The lift of a palletising robot is guided by two upright steel posts, and this piece ties them to the machine's 15 mm steel deck, which can be drilled to suit. Taking the point on the deck midway between the posts as datum, with x pointing away from the arm, the posts (100 mm along x, 60 mm along y) stand at y = ±145, and two rubber buffers, 30 mm across with M8 studs 12 mm long, stand at x = −101, y = ±60 to catch the carriage. The arm can tip the posts toward −x with 1 kN m; cabinet members leave y = ±178 and x up to 225 free, and 150 are needed a year.

The piece must spread a tipping moment into a thinner deck and join steel posts, so it is S235 plate that the posts can be welded to. Laser cutting gives the outline, 420 × 350 mm with 10 mm corners, inside the room between the cabinet members.

The plate is 20 mm thick, so the buffers' 12 mm studs find full thread in tapped holes. Six 13.5 mm holes take M12 screws at x = −169, 91 and 191, y = ±148, clear of the posts. If the foot tips about its edge at x = −199, the farthest pair has a lever of 390 mm. Ignoring the weight that helps, each of those screws carries 1,000,000 × 390 / (2 × (30² + 290² + 390²)) = 0.8 kN, which is little for M12. Powder coat goes on after welding.

The model, in build123d:

```python
"""Mast foot. z = 0 is the deck's top, and the point midway between the posts lies at x = 579, y = 0."""

from functools import cache
from build123d import *

MAST_Y = 175
MAST_FOOT_X, MAST_FOOT_T, MAST_BOLTS = (380, 800), 20, [(x, y) for x in (410, 670, 770) for y in (-148, 148)]
BUFFER_X = 478
BUFFER_Y = 60
CLEAR = {2.5: 2.9, 3: 3.4, 4: 4.5, 5: 5.5, 6: 6.6, 8: 9, 10: 11, 12: 13.5, 16: 17.5}
CUT = Mode.SUBTRACT


def outline(points, plane=Plane.XY):
    """A sketch through points; a third number rounds that corner."""
    if sum(a[0] * b[1] - a[1] * b[0] for a, b in zip(points, points[1:] + points[:1])) < 0:
        points = points[::-1]
    with BuildSketch(plane) as sketch:
        Polygon(*[p[:2] for p in points], align=None)
        for p in points:
            if len(p) > 2:
                fillet(sketch.vertices().sort_by_distance((*p[:2], 0))[0], p[2])
    return sketch.sketch


def turn(points, edge=0.0, mode=Mode.ADD):
    """Revolves a half section of (diameter, z) about z, with a lead-in on every square outside corner."""
    points = [Vector(d / 2, z) for d, z in points]
    hand = sum(a.cross(b).Z for a, b in zip(points, points[1:] + points[:1]))
    section = []
    for a, b, c in zip(points[-1:] + points, points, points[1:] + points[:1]):
        u, v = (a - b).normalized(), (c - b).normalized()
        broken = edge and b.X > 0 and abs(u.dot(v)) < 0.01 and v.cross(u).Z * hand > 0 and min((a - b).length, (c - b).length) > 2.5 * edge
        section += [b + u * edge, b + v * edge] if broken else [b]
    revolve(outline([(p.X, p.Y) for p in section], Plane.XZ), Axis.Z, mode=mode)


@cache
def cutter(*steps):
    with BuildPart() as tool:
        turn([(0, steps[0][1]), *steps, *([(0, steps[-1][1])] if steps[-1][0] else [])])
    return tool.part


def bore(places, *steps):
    """Sinks a round hole of (diameter, depth) steps at each place."""
    add([place * cutter(*((d, -depth) for d, depth in steps)) for place in places], mode=CUT)


def drilled(places, d, depth):
    bore(places, (d, -1), (d, depth))


def rectangle(x0, x1, y0, y1, r=None):
    return [(x, y, r) if r else (x, y) for x, y in ((x0, y0), (x1, y0), (x1, y1), (x0, y1))]


def on_top(points, z):
    return [Pos(x, y, z) for x, y in points]


with BuildPart() as foot:
    extrude(outline(rectangle(*MAST_FOOT_X, -MAST_Y, MAST_Y, 10)), MAST_FOOT_T)
    drilled(on_top(MAST_BOLTS, MAST_FOOT_T), CLEAR[12], MAST_FOOT_T + 1)
    drilled(on_top([(BUFFER_X, -BUFFER_Y), (BUFFER_X, BUFFER_Y)], MAST_FOOT_T), 8, MAST_FOOT_T + 1)

result = foot.part
```
